Two upright lengthwise plates stiffen the plastic fuselage of an unmanned aircraft, 115.5 mm each side of its centre line. We need 120 a year, both hands alike. Here y is aft from the aircraft's datum and z is up from the wing plane.
- Fits between the ASA upper and lower shells, from a bulkhead at y = -565 to y = 440.
- Wing tubes cross at z = 9: 38 mm at y = -55 and 35 mm at y = 140.
- Bulkheads 3 mm thick cross at y = -400, -98 and 166.
- Decks have 30 mm tabs. Top at z = 56, 2 mm thick: y = -530, -435. Top at -66, 6 mm: -370, -265, -160. Top at -62, 2 mm: -60, 30, 120. Top at -18, 2 mm: 205, 295.
- A 3 mm firewall at y = 423.5 has a tenon from z = -3 to 9.
- Load at the tubes: 460 N. Leads and cooling air must pass.
- The skin warms by 30 K; the decks are mostly aluminium.

The shells are ASA, so I cut the keel from 3 mm ASA sheet and it grows with them. Every feature is a through-cut, so a laser makes the whole part without tooling. Burnt ASA gives off styrene and hydrogen cyanide, so the laser must be enclosed and its fumes extracted.

The outline follows both shells with 0.1 mm for glue at the plate's outboard face, which makes them the flanges of a deep beam. The shells slope across the plate's square-cut edge, so the joint opens to as much as 3 mm at the inboard face. It needs a gap-filling methacrylate adhesive, not a thin cement. If one tube takes the full 460 N, it bears on 38 × 3 mm, or 4 MPa, low for ASA.

Aluminium decks grow less than the plate. Each deck therefore has one close slot, 30.2 mm long for its 30 mm tab. Its other slots are 31.4 mm, so those tabs can slide. The three bulkheads enter slots that are open from below up to z = -20, so plates can cross without being cut in two.

Thirteen windows take out weight and let leads and air through. Their corners are rounded up to 10 mm, because ASA cracks from sharp ones. The 14 slots for decks, bulkheads and firewall take square-edged parts. As plain rectangles they would have 50 sharp inner corners, so each of these corners has a relief hole of 1 mm diameter. The plate is flat and has no hand, so the same part serves both sides.

CAD program (build123d, mm):

```python
"""Keel, drawn flat: X is the brief's y, Y is its z, and Z = 0 lies in the middle of the sheet.

Bonded to both shells, which are its flanges. The wing tubes are bonded in the port keel, and slide in the other.
"""

import math
from functools import cache
from build123d import *

GLUE = 0.1
PLY, TRAY_PLY, DECK, PLATE = 3, 6, 2, 3  # stock thicknesses: ASA sheet for the frame, plywood, aluminium decks and plates
LE_Y, TE_Y, TE_SWEEP = -140, 412, 12.5  # straight leading edge; trailing edge at the root
ROOT_X = 460
TIP_X = 1645
RUN_OUT = 8
STATIONS = (0.08, 0.3, 0.6, 0.85)  # shares of the chord at which the heights of a section are given
WING_UP, WING_DOWN = (0.057, 0.084, 0.068, 0.031), (0.026, 0.035, 0.025, 0.009)
BODY_ROWS = (  # x, leading edge, trailing edge (None: on the wing's line), heights, depths
    (0, -830, 670, (66, 138, 104, 62), (58, 142, 138, 52)),
    (30, -821, 640, (67, 135, 104, 62), (62, 141, 139, 54)),
    (60, -790, 535, (70, 127, 103, 62), (68, 135, 139, 61)),
    (90, -738, None, (72, 114, 95, 53), (72, 127, 131, 55)),
    (120, -658, None, (67, 94, 80, 36), (70, 109, 109, 35)),
    (150, -545, None, (54, 72, 62, 25), (53, 80, 76, 17)),
    (185, -402, None, (41, 59, 48, 21), (28, 47, 34, 9)),
    (230, -275, None, (36, 53, 43, 19), (18, 27, 19, 6)),
    (285, -193, None, (34, 51, 41, 18), (16, 22, 15, 5)),
    (345, -148, None, (33, 49, 40, 18), (15, 21, 15, 5)),
)
SPAR_Z, MAIN_Y, REAR_Y = 9, -55, 140
MAIN_SOCKET, REAR_SOCKET = (38, 1.3), (35, 1.3)  # diameter, wall; the spars slide in with 0.4 of play
KEEL_X, KEEL_END, LAP_Z = 115.5, 440, -20
BULKHEADS = {"Nose": -565, "Front": -400, "Middle": -98, "Rear": 166}
TRAYS = {  # top, thickness, from y, to y, tabs: the first pair is bonded, the others slide in their slots
    "Radio deck": (56, DECK, -563, -402, (-530, -435)),
    "Battery tray": (-66, TRAY_PLY, -423, -115, (-265, -370, -160)),
    "Power deck": (-62, DECK, -96, 138, (30, -60, 120)),
    "Avionics deck": (-18, DECK, 168, 395, (295, 205)),
}
TAB = 30
TAB_SLIDE = 0.6
FIREWALL_Y = 423.5
FIREWALL_TENON = (-3, 9)
RELIEF = 1  # diameter of the hole in each inner corner of a slot, where ASA would crack


def trailing(x):
    return TE_Y - (abs(x) - ROOT_X) * math.tan(math.radians(TE_SWEEP))


def foil(x, front, back, up, down):
    return (x, front, back, *((back - front) * h for h in up + down))


def wing_row(x):
    return foil(x, LE_Y, trailing(x), WING_UP, WING_DOWN)


HALF_BODY = [*((x, front, back or trailing(x), *up, *down) for x, front, back, up, down in BODY_ROWS), *(wing_row(ROOT_X + dx) for dx in (-55, 0, 55))]
BODY = tuple([(-row[0], *row[1:]) for row in HALF_BODY[:0:-1]] + HALF_BODY)
WING = (wing_row(ROOT_X), wing_row(TIP_X))


@cache
def faired(rows, k):
    """The row at the running number k of a table, on a fair curve from its first row to its last."""
    rows = [[2 * a - b for a, b in zip(rows[0], rows[1])], *rows, [2 * a - b for a, b in zip(rows[-1], rows[-2])]]
    i = max(0, min(int(k), len(rows) - 4))
    t = k - i
    shares = ((1 - t) ** 3 / 6, (3 * t ** 3 - 6 * t * t + 4) / 6, (3 * (t + t * t - t ** 3) + 1) / 6, t ** 3 / 6)
    return tuple(sum(a * b for a, b in zip(shares, column)) for column in zip(*rows[i:i + 4]))


def rise(row, side, s):
    """Height (side 1) or depth (side -1) of a section at the share s of its chord."""
    full = lambda v: math.sqrt(v) * (1 - v)
    heights = row[3:7] if side > 0 else row[7:]
    return full(s) * sum(h / full(a) * math.prod((s - b) / (a - b) for b in STATIONS if b != a) for a, h in zip(STATIONS, heights))


def solve(wrong, low, high):
    """Where the rising function wrong passes zero."""
    for _ in range(34):
        middle = (low + high) / 2
        low, high = (middle, high) if wrong(middle) < 0 else (low, middle)
    return low


@cache
def station(x):
    rows = WING if abs(x) > ROOT_X else BODY
    return rows, solve(lambda k: faired(rows, k)[0] - abs(x), -0.1, len(rows) - 0.9)


def point(rows, k, side, t, out=0.0):
    """The point of section k at the share t * t of its chord, moved out from the mould within the section's plane."""
    def on_mould(k, u):
        row = faired(rows, k)
        return Vector(row[0], row[1] + u * u * (row[2] - row[1]), rise(row, side if t else 1, u * u))

    p = on_mould(k, t)
    n = (on_mould(k + 0.001, t) - p).cross(on_mould(k, t + 0.0001) - p).normalized()
    p += Vector(0, n.Y, n.Z * bool(t)) * (out / (1 - n.X ** 2))
    return Vector(p.X, p.Y, side * p.Z)


def curve(rows, k, side, out, back=None):
    """The upper or lower line of section k, from the leading edge to y = back or to the mould's end."""
    row = faired(rows, k)
    end = math.sqrt(((row[2] + RUN_OUT if back is None else back) - row[1]) / (row[2] - row[1]))
    steps = [i / 20 for i in range(21)]
    ways = [(point(rows, k, side, end * (t + 0.001), out) - point(rows, k, side, end * t, out)) * 1000 for t in (0, 1)]
    return Edge.make_spline([point(rows, k, side, end * t, out) for t in steps], ways, parameters=steps, scale=False)


def profile(rows, k, out, back):
    """A whole section as a sketch: X is the chord, Y the height."""
    upper, lower = (curve(rows, k, side, out, back) for side in (1, -1))
    return Plane.YZ.offset(faired(rows, k)[0]).to_local_coords(Face(Wire([upper, Edge.make_line(upper @ 1, lower @ 1), lower])))


def opening(corners, radius):
    """A window of any outline; each corner is as round as its two sides allow, up to the radius."""
    points = [Vector(*corner) for corner in corners]
    face = Face(Wire.make_polygon(points))
    for before, corner, after in zip([points[-1], *points], points, [*points[1:], points[0]]):
        a, b = before - corner, after - corner
        most = 0.45 * min(a.length, b.length) * math.tan(math.radians(a.get_angle(b) / 2))
        face = face.fillet_2d(min(radius, math.floor(2 * most) / 2), [face.vertices().sort_by_distance(corner)[0]])
    return face


def disc(d, x=0, y=0):
    return Face(Wire.make_circle(d / 2, Plane((x, y, 0))))


def plug_cut(size, x, y, room=GLUE):
    return Face(Wire.make_rect(size[0] + 2 * room, size[1] + 2 * room, Plane((x, y, 0))))


KEEL_BAYS = (  # corners of each window: y, z
    ((-548, -60), (-414, -80), (-414, 42), (-548, 42)), ((-505, 64), (-390, 64), (-390, 78), (-470, 73)),
    ((-380, -58), (-298, -58), (-298, 78), (-380, 76)), ((-284, -58), (-206, -58), (-206, 76), (-284, 78)), ((-192, -58), (-116, -58), (-116, 68), (-192, 74)),
    ((-330, -80), (-112, -80), (-112, -106), (-200, -104), (-330, -95)), ((-84, -74), (120, -74), (0, -99), (-84, -105)),
    ((-84, -52), (-30, -52), (-30, -28), (-84, -28)), ((-16, -52), (106, -52), (106, 54), (-16, 66)), ((120, -52), (154, -52), (154, -24), (120, -24)),
    ((182, -8), (290, -8), (290, 28), (182, 46)), ((182, -30), (182, -62), (275, -36), (275, -30)), ((304, -8), (372, -6), (372, 12), (304, 25)),
)

x = KEEL_X + PLY / 2
with BuildPart() as keel:
    with BuildSketch():
        add(profile(*station(x), -GLUE, KEEL_END))
        split(bisect_by=Plane.YZ.offset(BULKHEADS["Nose"] + PLY / 2 + GLUE))
        for y in list(BULKHEADS.values())[1:]:
            with Locations((y, LAP_Z)):
                Rectangle(PLY + 2 * GLUE, 200, align=(Align.CENTER, Align.MAX), mode=Mode.SUBTRACT)
                with GridLocations(PLY + 2 * GLUE, 1, 2, 1):
                    Circle(RELIEF / 2, mode=Mode.SUBTRACT)
        for top, thickness, _, _, tabs in TRAYS.values():
            slots = [plug_cut((TAB + 2 * TAB_SLIDE * (y != tabs[0]), thickness), y, top - thickness / 2) for y in tabs]
            add(slots, mode=Mode.SUBTRACT)
            add([disc(RELIEF, v.X, v.Y) for slot in slots for v in slot.vertices()], mode=Mode.SUBTRACT)
        add([disc(d + 2 * GLUE, y, SPAR_Z) for d, y in ((MAIN_SOCKET[0], MAIN_Y), (REAR_SOCKET[0], REAR_Y))], mode=Mode.SUBTRACT)
        with Locations((FIREWALL_Y, sum(FIREWALL_TENON) / 2)):
            Rectangle(PLATE + 2 * GLUE, FIREWALL_TENON[1] - FIREWALL_TENON[0] + 2 * GLUE, mode=Mode.SUBTRACT)
            with GridLocations(PLATE + 2 * GLUE, FIREWALL_TENON[1] - FIREWALL_TENON[0] + 2 * GLUE, 2, 2):
                Circle(RELIEF / 2, mode=Mode.SUBTRACT)
        add([opening(bay, 10) for bay in KEEL_BAYS], mode=Mode.SUBTRACT)
    extrude(amount=PLY / 2, both=True)

result = keel.part
```
